We need the underside of a hollow quadcopter arm. The arm is an inverted channel in glass-filled nylon, and its motor wires lie inside.

Datum: the arm's pivot, at the level of the channel's open edge (z 0), with x along the arm. In mm:

- Channel: outside y −8.75 to 3.75, walls 1.4, top 16.4 above the edge at x 60. From x 102 it flares toward the pod, to y −16 to 1.8 at x 124.
- Root shoulder: slants from x 14 at y −8.75 to x 19.5 at y 3.75.
- Motor pod: centre (138.8, −11.7), radius 13.8. It has a floor of its own.
- Folded, another propeller lies under the arm. Stay above z −6.

Landing on this arm's leg puts 19.6 N up at the pod's centre, which bends and twists the arm. The joint is closed once, after wiring. It sees outdoor use at 0 to 40 °C. Make 50,000 a year.

An open channel is weak in twist, and the pod stands about 9 mm off the beam's middle. Closing the section matters more than the cover's own strength. At x 60 the torsion constant rises from about 35 to 3,600 mm⁴, a hundredfold. So the cover is glued along its whole edge, and made of the arm's own PA6-GF30 so that both move alike with heat and damp.

It is a shallow trough with a 1.2 mm wall, moulded with its parting on the seam. It is about 4.6 mm deep near the root and 2.5 mm at x 102, inside the room left for the folded propeller. Beyond about x 97 it is solid, being too shallow to hollow out.

Two cross ribs, at x 32 and 92, stand 1.8 mm up into the channel with about 0.07 mm to spare at each side. They place the cover across the arm while the glue sets. Nothing on the part stops it along the arm, and its outer end has only 0.07 mm to the pod's floor, so the gluing jig needs a dummy of that floor to set the end by. The root end follows the slanted shoulder, and the outer end is cut round the pod.

The part in CadQuery (millimetres):

```python
"""Front left cover."""

import math
import cadquery as cq

ARM_REACH, POD_OFFSET = 138.8, 11.7
ARM_IN, ARM_OUT, ARM_WALL, ARM_DRAFT, SHOULDER_OUT, SHOULDER_IN = -3.75, 8.75, 1.4, 1.5, 14, 19.5
ARM_LINES = (
    (10, ARM_IN, ARM_OUT, 0, 17.6, -4.7), (60, ARM_IN, ARM_OUT, 0, 16.4, -3.6), (102, ARM_IN, ARM_OUT, 0, 15.4, -2.5), (110.5, -3.7, 9.2, 0, 14.8, -2.1),
    (117.5, -3.2, 11.4, 0, 12, -1.8), (124, -1.8, 16, 0, 9.2, -1.6), (131.5, 0.9, 22.4, 0, 8.2, -1.4),
)
COVER_RIBS = (32, 92)
POD_R = 13.8


def tan(angle):
    return math.tan(math.radians(angle))


def post(at, d, root, tip, draft=1.0):
    """An upright pin, d across at its tip and thicker toward its root."""
    profile = [(0, tip), (d / 2, tip), (d / 2 + abs(root - tip) * tan(draft), root), (0, root)]
    return cq.Workplane("XZ", origin=(*at, 0)).polyline(profile).close().revolve(360, (0, 0), (0, 1))


def rib(xs, ys, root, tip, draft=1.0):
    """An upright block, of that plan at its tip and thicker toward its root."""
    (x0, x1), (y0, y1) = xs, ys
    g = abs(root - tip) * tan(draft)
    return (
        cq.Workplane("XY", origin=((x0 + x1) / 2, (y0 + y1) / 2, root))
        .rect(x1 - x0 + 2 * g, y1 - y0 + 2 * g)
        .workplane(offset=tip - root)
        .rect(x1 - x0, y1 - y0)
        .loft(ruled=True)
    )


def faired(rows, count, size=3):
    """Rows at even steps, on curves that pass through the given ones and never overshoot them."""
    steps = [math.hypot(b[0] - a[0], max(abs(v - u) for u, v in zip(a[1:size], b[1:size]))) for a, b in zip(rows, rows[1:])]
    rates = [[(v - u) / h for u, v in zip(a, b)] for a, b, h in zip(rows, rows[1:], steps)]
    slopes = [rates[0], *([2 * p * q / (p + q) if p * q > 0 else 0 for p, q in zip(a, b)] for a, b in zip(rates, rates[1:])), rates[-1]]
    out = []
    for i in range(count - 1):
        s, k = i * sum(steps) / (count - 1), 0
        while s > steps[k]:
            s, k = s - steps[k], k + 1
        t, h = s / steps[k], steps[k]
        out.append([(1 + 2 * t) * (1 - t) ** 2 * a + t * (1 - t) ** 2 * h * p + t * t * (3 - 2 * t) * b + t * t * (t - 1) * h * q for a, b, p, q in zip(rows[k], rows[k + 1], slopes[k], slopes[k + 1])])
    return [*out, rows[-1]]


def arch(at, foot, base, half, shoulder, crown, tuck, rise, flat):
    """A section across the arm with two straight flanks and a crown below them."""
    lean = (foot - half) / (base - shoulder)
    bend = half - tuck - lean * rise
    return (
        cq.Workplane("YZ", origin=at)
        .moveTo(foot, base)
        .lineTo(half, shoulder)
        .bezier([(bend, shoulder - rise), (flat, crown), (0, crown)], includeCurrent=True)
        .bezier([(-flat, crown), (-bend, shoulder - rise), (-half, shoulder)], includeCurrent=True)
        .lineTo(-foot, base)
        .close()
        .val()
    )


def beam(wall=0.0):
    """The arm's beam below its seam. With wall: the channel inside, which runs past the seam."""
    def section(x, y0, y1, seam, top, under):
        half, base = (y1 - y0) / 2 - wall, seam + wall
        depth = base - under - wall
        return arch((x, (y0 + y1) / 2, 0), half, base, half - 0.1 * depth, base - 0.3 * depth, under + wall, 0.15 * depth, 0.55 * depth, 0.72 * half)

    rows = faired(ARM_LINES, 30, 5)
    if wall:
        rows = [row for row in rows if row[0] < 100]
    slant = (SHOULDER_IN - SHOULDER_OUT) / (ARM_OUT - ARM_IN)

    def shoulder(z):
        x_out, x_in = (SHOULDER_OUT + wall + (ARM_OUT - y) * slant - z * tan(ARM_DRAFT) for y in (14, -9))
        return cq.Wire.makePolygon([cq.Vector(*p) for p in ((-5, 14, z), (x_out, 14, z), (x_in, -9, z), (-5, -9, z))], close=True)

    body = cq.Solid.makeLoft([section(*row) for row in rows])
    return cq.Workplane(obj=body).cut(cq.Solid.makeLoft([shoulder(-12), shoulder(25)], True))


def arm_cover():
    """Closes the beam's channel from below; two cross ribs stand up into the channel and locate it."""
    x, y = ARM_REACH, POD_OFFSET
    cover = (
        beam()
        .cut(beam(ARM_WALL - 0.2))
        .cut(post((x, y), 2 * POD_R + 0.1, -4, 1))
        .cut(rib((x - 10.4, x + 20), (-20, 40), -4, 1))
    )
    channel = beam(ARM_WALL / 2)
    for u in COVER_RIBS:
        cover = cover.union(rib((u - 0.5, u + 0.5), (ARM_IN - 2, ARM_OUT + 2), -7, 0, 0.6).intersect(channel))
    for u in COVER_RIBS:
        cover = cover.union(rib((u - 0.45, u + 0.45), (ARM_IN + ARM_WALL + 0.15, ARM_OUT - ARM_WALL - 0.15), 0, 1.8))
    return cover


result = arm_cover().mirror("XZ")
```
